- Rear half of a planet carrier in a robot joint. It supports the planet shafts' back ends and clamps the output bearing.
- Datum: output face, z toward the rear; mm.
- Flange posts: flat ends at z 24.5, within 49.8 across, M4 threads at radius 21.2, at 60°, 180° and 300°.
- Planet shafts: ends 5.985 across, z 24.5 to 27.4, radius 19.5, at 0°, 120° and 240°.
- Planets: 32.05 across on those shafts.
- Bearing's inner ring: reached through a shim, 50.2 to 56 across, picked at assembly from 0.1 to 0.3 thick. With the nominal 0.2 its rear face is at z 10.4.
- Rotor hub: 15 across, through the middle at 1,800 rpm. Rotor disc from z 28.
- Fixed grease ring round it: bore 57.4.
- At peak each shaft end pushes sideways with about 1,030 N; the output may be pulled forward with 300 N.
- Quantity: 1,500 a year.

Two jobs lie 14 mm apart: holding the shafts at z 24.5 and pressing on the bearing at z 10.4. A cup does both. I turn it from 7075-T6, and three 33.2 cuts for the planets leave its wall as three legs.

The legs run from 50.3 to 57 across, outside the posts, and end at z 10.38. That is 0.02 past the shim's face, so the screws nip the ring. The shim is picked to keep that 0.02, as the bearing's width alone scatters by more.

The plate is 3 thick and lies flat on the posts. Three 6.0 holes on the shaft ends place it. At peak each bears 1,030 N on about 6 × 2.4, or 71 MPa.

The rotor disc is only 0.5 behind, so the M4 screws are countersunk. The middle bore is 15.4. Its 0.2 gap to the hub, like the one round the rim, keeps the grease in.

The part in CadQuery (millimetres):

```python
"""Carrier plate. The plate lies flat on the flange's posts; three legs pass outside them and clamp the output bearing's inner ring"""

import cadquery as cq
from math import cos, hypot, radians, sin

EDGE = 0.3
CLEARANCE_HOLE = {2: 2.2, 2.5: 2.7, 4: 4.3}
SINK_D = {2: 4.5, 4: 9}  # ISO 10642 heads
OUTPUT_BEARING = (50, 66, 8)
WASHER = (8, 14, 0.3)
Z_BEARING = 2.2
Z_BEARING_END = Z_BEARING + OUTPUT_BEARING[2]
CARRIER_SHIM = (50.2, 56, 0.2)
NIP = 0.02
Z_LEG = Z_BEARING_END + CARRIER_SHIM[2] - NIP
SEAT_LIP_T = 1.6
PLANET_COUNT = 3
PLANET_R = 19.5  # from the middle to the planet shafts' axes
PLANET_W, PLANET_FLOAT = 12, 0.1
Z_RING = Z_BEARING_END + SEAT_LIP_T
Z_PLATE = Z_RING + PLANET_W + PLANET_FLOAT + 2 * WASHER[2]
GREASE_GAP = 0.2
SHAFT_TAIL_D = 6
PLANET_ROOM_D = 33.2
POST_SCREW_R = 21.2
POST_THREAD = 4
PLATE_D, PLATE_T, LEG_ID, HUB_D = 57, 3, 50.3, 15
Z_PLATE_BACK = Z_PLATE + PLATE_T


def polar(r, angle):
    return r * cos(radians(angle)), r * sin(radians(angle))


def around(count, start=0):
    return [start + 360 * k / count for k in range(count)]


PLANET_AXES = [polar(PLANET_R, a) for a in around(PLANET_COUNT)]
POST_SCREWS = [polar(POST_SCREW_R, a) for a in around(PLANET_COUNT, 180 / PLANET_COUNT)]


def broken(profile):
    """The corners (r, z) of a turned profile; a third number chamfers that corner."""
    points = []
    for before, (r, z, *size), after in zip(profile[-1:] + profile, profile, profile[1:] + profile[:1]):
        if not size:
            points.append((r, z))
            continue
        for other in (before, after):
            share = size[0] / hypot(other[0] - r, other[1] - z)
            points.append((r + (other[0] - r) * share, z + (other[1] - z) * share))
    return points


PLATE_PROFILE = [
    (LEG_ID / 2, Z_LEG, EDGE), (PLATE_D / 2, Z_LEG, EDGE), (PLATE_D / 2, Z_PLATE_BACK, EDGE), (HUB_D / 2 + GREASE_GAP, Z_PLATE_BACK, EDGE),
    (HUB_D / 2 + GREASE_GAP, Z_PLATE), (LEG_ID / 2, Z_PLATE)]

plate = (
    cq.Workplane("XZ")
    .polyline(broken(PLATE_PROFILE))
    .close()
    .revolve(360, (0, 0, 0), (0, 1, 0))
)

planet_plane = cq.Workplane("XY", origin=(0, 0, Z_PLATE))
planet_rooms = planet_plane.pushPoints(PLANET_AXES).circle(PLANET_ROOM_D / 2).extrude(-Z_PLATE)
shaft_tails = planet_plane.pushPoints(PLANET_AXES).circle(SHAFT_TAIL_D / 2).extrude(PLATE_T)
plate = plate.cut(planet_rooms).cut(shaft_tails)

plate = (
    plate.copyWorkplane(cq.Workplane("XY", origin=(0, 0, Z_PLATE_BACK)))
    .pushPoints(POST_SCREWS)
    .cskHole(CLEARANCE_HOLE[POST_THREAD], SINK_D[POST_THREAD], 90, depth=PLATE_T)
)

result = plate
```
